Past a small boat's turbine, cables need support on each side, and a pump of up to 3 kg must hang where a hand reaches it from the hatch above. Measured from the centreline (y) and the cables' level (z), the support fixes to the flat face of a frame that runs up the hull side from y = 545 to 610 mm, between stringers at z = −52 and +190 that reach in to about y = 565; it guides a cable of up to 13 mm at y = 220 and, to starboard only, 14 mm cables at y = 340 and 460, all at z = 0, and takes the pump on four M5 screws, 140 mm apart across and 160 up, centred on y = 295, z = 200. The bay is damp and the boat may roll over; twelve are needed a year, to port and starboard alike.

One flat plate does both jobs. I rout it from 12 mm phenolic laminate, which a laser would char, then drill and tap it. Turned over, the same piece serves the other side.

It is an L. The long foot runs from y = 205 to 605 and from z = −30 to 175, so its outer end passes between the two stringers and laps the frame by about 60 × 205 mm for glue. The pump's 3 kg hangs some 250 mm inboard of that joint, a moment of only 7 N·m.

Over the foot, a 180 mm wide upright reaches z = 300 behind the pump. It stays well inboard of the upper stringer.

The thickness gives an M5 screw two diameters of thread. The cables pass through 15 and 17 mm holes, 2 to 3 mm over the largest cables, so these thread in easily and hardly swing. Corners are rounded to 10 mm.

The part in build123d (millimetres):

```python
"""Cable rack, drawn flat: x runs outboard from the centreline (y in the brief), y up from the cables' level (z in the brief), z through the plate."""

from functools import cache
from build123d import *

PORT, STARBOARD = 1, -1
HANDS = (STARBOARD, PORT)
PANEL = 12
BOND = 0.1  # glue line
AFT_KNEE = 1200
FORE_KNEE = 4420


def facing_fore(x, y=0, z=0):
    return Plane((x, y, z), x_dir=(0, 1, 0), z_dir=(1, 0, 0)).location


def corners(x, y):
    return [(i * x / 2, j * y / 2) for i in (-1, 1) for j in (-1, 1)]


BULKHEAD_X = (AFT_KNEE, 2510, 3460, FORE_KNEE - PANEL)
HALF_FRAME_X = 1850
RACK, RACK_UNIT = [(205, -30), (605, -30), (605, 175), (385, 175), (385, 300), (205, 300)], (295, 200)
POWER_BOX_AT, CONTROL_BOX_AT = (facing_fore(BULKHEAD_X[2] + PANEL, hand * 300, 1870) for hand in HANDS)
UPPER_Z = 95
POWER_WAYS = {"motor plus": (-160, 25), "charge plus": (-120, 25), "battery plus": (-80, 25), "motor minus": (-40, 25), "charge minus": (0, 25), "battery minus": (40, 25),
              "service": (80, 25), "reserve": (120, 25), "link": (160, 25), "shore": (-55, 25, UPPER_Z), "sounder": (140, 16, UPPER_Z)}
CONTROL_WAYS = {"link": (-160, 25), "pump": (-120, 16), "machinery": (-80, 25), "batteries": (-40, 16), "sender": (0, 16), "mast": (80, 25), "sounder": (120, 16)}
RUN_Z = 1590
THREE_6 = 13
POWER_Y, CONTROL_Y = ({name: box.position.Y + x for name, (x, *_) in ways.items()} for box, ways in ((POWER_BOX_AT, POWER_WAYS), (CONTROL_BOX_AT, CONTROL_WAYS)))
RACK_UNIT_HOLES, (COOLANT_AT, DIAPHRAGM_AT) = corners(140, 160), (facing_fore(HALF_FRAME_X - BOND, hand * RACK_UNIT[0], RUN_Z + RACK_UNIT[1]) for hand in HANDS)


def holes(points, d):
    """Through holes along z."""
    with Locations(*points):
        Hole(d / 2)


def outline(points, radius=0, plane=Plane.XY):
    """A polygon with rounded corners."""
    turn = sum(a[0] * b[1] - a[1] * b[0] for a, b in zip(points, [*points[1:], points[0]]))
    with BuildSketch(plane) as sketch:
        Polygon(*(points if turn > 0 else points[::-1]), align=None)
        if radius:
            fillet(sketch.vertices(), radius)
    return sketch.sketch


@cache
def make_cable_rack():
    with BuildPart() as rack:
        extrude(outline(RACK, 10), PANEL)
        holes([(-POWER_Y["service"], 0)], THREE_6 + 2)
        holes([(-POWER_Y[name], 0) for name in ("motor plus", "motor minus")], 17)
        holes([(RACK_UNIT[0] + x, RACK_UNIT[1] + y) for x, y in RACK_UNIT_HOLES], 5)
    return rack.part


result = make_cable_rack()
```
